Design the shaft that swings a robot arm. Its top face is the datum, and the arm's link sits there, centred by a 14 mm bore and fixed from above.

Below it, two 25 x 37 x 7 mm angular-contact bearings lie between −12 and −50.5 mm, with a 25.1 mm bore sleeve between them. Their inner rings must be clamped, and they go on from below. From −161.5 mm down, a coupling hub with a 12 mm bore drives the shaft. A 2 mm vacuum hose enters from the side above the coupling, 159.5° anticlockwise from the link's direction as seen from above, and leaves at the top on the axis. Fixed parts with a 33.5 mm bore surround the shaft just under the link.

Peak torque is 1.5 N m, and the arm tilts the joint with 2.4 N m. The wrist moves 0.2 m per radian, so twist matters. 200 a year.

The hose settles the core: an 8 mm bore right through, drilled from both ends, with a 6 mm side port at −150 mm, clear of the coupling. The hose bears on the port's edges where it turns up the bore, and sharp ones would cut into it, so both edges, inside and out, are rounded to 0.5 mm.

Outside, diameters fall towards the bottom so that the bearings slide on from below: a 32 mm flange, a 28.5 mm shoulder at −12 mm, a 24.99 mm journal, an M24 x 1 thread for the clamping nut, then 20 mm, and 12 mm for the coupling. The flange clears the surrounding bore by 0.75 mm. Four M3 threads and a 3 mm dowel on a 12 mm radius hold the link; the shoulder below the flange gives the threads their depth.

At peak torque the 98 mm long, 20 mm section twists 1500 × 98 / (77 000 × 15 300) = 0.00012 rad. The 3 mm of free 12 mm neck above the coupling adds 1500 × 3 / (77 000 × 1630) = 0.00004 rad, and the thicker length above the 20 mm section 0.00003 rad. That makes 0.00019 rad in all, or 0.038 mm at the wrist. The shaft is 303 stainless, with journals and thread turned against the tailstock.

CAD program (build123d, mm):

```python
"""R shaft."""

import math
from build123d import *

def polar(r, angle):
    return r * math.cos(math.radians(angle)), r * math.sin(math.radians(angle))


def ring(r, count, start=0):
    return [polar(r, start + 360 * k / count) for k in range(count)]


PITCH = {2: 0.4, 2.5: 0.45, 3: 0.5, 4: 0.7, 5: 0.8, 6: 1, 8: 1.25}
PILOT_PLAY, LEAD_IN = 0.04, 0.4
SLIP = 0.01  # a clamped ring slides on its journal (g6)
DOWEL_FIT = 0.02  # reamed under size where a dowel is pressed in, over size where it locates
B71805 = (25, 37, 7)
COLLAR_Z = 359
ARM_ANGLE = 110.5
COLLAR_SPIGOT = 25
SHOULDER_SPAN = 38.5
SHAFT_SCREWS = ring(12, 4, 45)
SHAFT_DOWEL = (-12, 0)
SHAFT_L, SHAFT_BORE, HOSE_PORT_Z = 171.5, 8, -150
PORT_ROUND = 0.5  # the hose bears on the port's edges, inside and out
INNER_Z = 370
WEB = (16.5, 20.5)
DOWN = (Align.CENTER, Align.CENTER, Align.MAX)


def on(z, points=((0, 0),)):
    return [Pos(x, y, z) for x, y in points]


def radial(r, angle, z):
    return Rot(0, 0, angle) * Pos(r, 0, z) * Rot(0, 90, 0)


def outline(profile):
    """(radius, z) corners of a profile given as (diameter, z) or (diameter, z, chamfer)."""
    corners, out = [Vector(p[0] / 2, p[1]) for p in profile], []
    for k, (p, here) in enumerate(zip(profile, corners)):
        neighbours = corners[k - 1], corners[(k + 1) % len(corners)]
        out += [here + (n - here).normalized() * p[2] for n in neighbours] if len(p) > 2 else [here]
    return [(round(p.X, 4), round(p.Y, 4)) for p in out]


def section(profile):
    with BuildSketch(Plane.XZ, mode=Mode.PRIVATE) as sketch:
        Polygon(*outline(profile), align=None)
    return sketch.sketch


def drilled(d, depth):
    Cylinder(d / 2, depth, align=DOWN, mode=Mode.SUBTRACT)


def blind(d, depth, point=140):
    """A drilled hole that ends in the drill's point."""
    drilled(d, depth)
    with Locations((0, 0, -depth)):
        Cone(0, d / 2, d / 2 / math.tan(math.radians(point / 2)), align=DOWN, mode=Mode.SUBTRACT)


def tapped(m, depth, pitch=None):
    pitch = pitch or PITCH[m]
    drilled(m, depth)
    blind(round(20 * (m - pitch)) / 20, depth + 2 * pitch)


SHOULDER_BEARING_Z = 2 - COLLAR_SPIGOT
SHAFT_Z = INNER_Z + WEB[0]
SHAFT_SHOULDER = COLLAR_Z + SHOULDER_BEARING_Z + SHOULDER_SPAN - SHAFT_Z
SHAFT_NUT_Z = SHAFT_SHOULDER - SHOULDER_SPAN
SHAFT_FLANGE_T = 5.5
SHAFT_THREAD = (24, 1)
SHAFT_PROFILE = [(SHAFT_BORE, -SHAFT_L, 0.5), (12, -SHAFT_L, LEAD_IN), (12, 13 - SHAFT_L), (20, 13 - SHAFT_L, 0.5), (20, SHAFT_NUT_Z - 10), (SHAFT_THREAD[0], SHAFT_NUT_Z - 10, 0.8),
                 (SHAFT_THREAD[0], SHAFT_NUT_Z + 2.5), (B71805[0] - SLIP, SHAFT_NUT_Z + 3), (B71805[0] - SLIP, SHAFT_SHOULDER), (28.5, SHAFT_SHOULDER), (28.5, -SHAFT_FLANGE_T), (32, -SHAFT_FLANGE_T, 0.3),
                 (32, 0, 0.3), (14 - PILOT_PLAY, 0), (14 - PILOT_PLAY, 2, LEAD_IN), (SHAFT_BORE, 2, 0.5)]
SHAFT_FRONT = 270 - ARM_ANGLE

with BuildPart() as part:
    revolve(section(SHAFT_PROFILE))
    with Locations(*on(0, SHAFT_SCREWS)):
        tapped(3, 6)
    with Locations(*on(0, [SHAFT_DOWEL])):
        blind(3 - DOWEL_FIT, 5.5)
    with Locations(radial(11, SHAFT_FRONT, HOSE_PORT_Z)):  # from 1 outside the shaft, for a clean edge to round
        drilled(6, 10)
    port_edges = part.edges().filter_by_position(Axis.Z, HOSE_PORT_Z - 4, HOSE_PORT_Z + 4)
    fillet(port_edges.filter_by(GeomType.LINE, reverse=True), PORT_ROUND)

result = part.part
```
